Two dark "eyes" in the nose of a small camera drone glow when lamps behind them are lit. The same part must keep the nose camera in place.

Coordinates in mm from the drone's centre on the floor; x forward, y sideways, z up.

- The nose cover is a shell 1.0 thick. Its outer facets run through (44.2, 0, 15), (28.6, 0, 28), (27.6, ±11.3, 25) and (32.8, ±19.5, 11.4).
- Each eye opening, cut vertically, has its corners at x, y = (30.3, 9.3), (31.6, 7.0), (36.3, 5.3), (32.6, 8.9), and mirrored.
- The camera's base is 8.5 square, with its back at x 35 and its top at z 12.75. It can move up, and back toward a wall with its face at x 33.5 and its top at z 11.5. Foam fills that gap within y ±2.5.
- The cover comes down from above, after the camera is in.
- Falls from 1 m.
- 50,000 a year.

The eyes must pass lamp light yet look dark, so the material is smoked PC, injection moulded. Both eyes sit on one flange. That makes one part to handle, and the flange gives a wide face for glue inside the cover.

The flange is 1 mm thick and follows the cover's inner facets. The eyes fill their openings with 0.12 mm of clearance and stay 0.15 mm below the outer surface, so the cover takes the scratches.

Two keepers, 1.2 mm thick, reach down at y ±3.55, outside the foam. A step in each stands 0.1 mm above the camera's base, and its lower end fills the gap between the camera's back and the wall, again with 0.1 mm to spare on each side. The foam takes up the play, and in a fall the keepers are a hard stop. Their lower ends taper, so they find the gap as the cover comes down.

The part in CadQuery (millimetres):

```python
"""Eye lenses."""

import math
import cadquery as cq

WALL = 1.0
DRAFT = math.tan(math.radians(0.6))
CORNER_R = WALL / 2  # inside the canopy, which is the nose cover
PLAY = 0.1
APEX, TIP, BROW = (28.6, 0, 28.0), (44.2, 0, 15.0), (27.6, 11.3, 25.0)
JOWL = (32.8, 19.5, 11.4)
EYE = [(30.3, 9.3), (31.6, 7.0), (36.3, 5.3), (32.6, 8.9)]
EYE_FLANGE = (29.6, 37.0, 10.2)
CANOPY_FACETS = [(TIP, BROW, APEX), (TIP, JOWL, BROW)]
LENS_Z = 8.5
CAMERA_X = 35.0
CAMERA_W = 8.5
CRADLE_X = 33.6
KEEPER_Y, KEEPER_T = 3.55, 1.2


def block(x0, x1, y0, y1, z0, z1):
    return cq.Workplane("XY", origin=(x0, y0, z0)).box(x1 - x0, y1 - y0, z1 - z0, centered=False)


def canopy_skin(inset=0.0):
    """The front of the canopy, with its facets set in by inset."""
    skin = block(28, 40, -15, 15, 8, 30)
    for corners in CANOPY_FACETS:
        a, b, c = (cq.Vector(*corner) for corner in corners)
        normal = (b - a).cross(c - a).normalized()
        outside = cq.Workplane(cq.Plane(a - normal * inset, normal=normal)).rect(100, 100).extrude(50)
        skin = skin.cut(outside).cut(outside.mirror("XZ"))
    return skin


def canopy_room():
    """The hollow under the canopy, rounded in its creases."""
    creases = cq.selectors.BoxSelector((33, -9, 12), (35, 9, 30))
    return canopy_skin(WALL).edges(creases).fillet(CORNER_R)


back, front, half = EYE_FLANGE
lenses = block(back, front, -half, half, 10, 30).intersect(canopy_room())

eye = (
    cq.Workplane("XY", origin=(0, 0, 10))
    .polyline(EYE)
    .close()
    .offset2D(-0.12, "intersection")
    .extrude(20)
    .intersect(canopy_skin(0.15))
)
lenses = lenses.union(eye).union(eye.mirror("XZ")).cut(canopy_skin(2 * WALL))

# Two keepers hold the camera down on its ledges, and fill the gap behind it as a hard stop
top, stop = LENS_Z + CAMERA_W / 2 + PLAY, CAMERA_X - PLAY
profile = [(CRADLE_X + 0.3, LENS_Z), (stop - 0.4, LENS_Z), (stop - 0.04, LENS_Z + 1), (stop, top), (front - 0.3, top), (front - 0.15, 26),
           (CRADLE_X - 0.2, 26), (CRADLE_X + 0.04, LENS_Z + 1)]
height = 26 - (LENS_Z - 1)
growth = 2 * DRAFT * height
sides = (
    cq.Workplane("XY", origin=((back + front) / 2, KEEPER_Y, LENS_Z - 1))
    .rect(front - back, KEEPER_T)
    .workplane(offset=height)
    .rect(front - back + growth, KEEPER_T + growth)
    .loft(ruled=True)
)
keeper = (
    cq.Workplane("XZ")
    .polyline(profile)
    .close()
    .extrude(-half)
    .intersect(sides)
    .intersect(canopy_skin(1.5 * WALL))
)

result = lenses.union(keeper).union(keeper.mirror("XZ"))
```
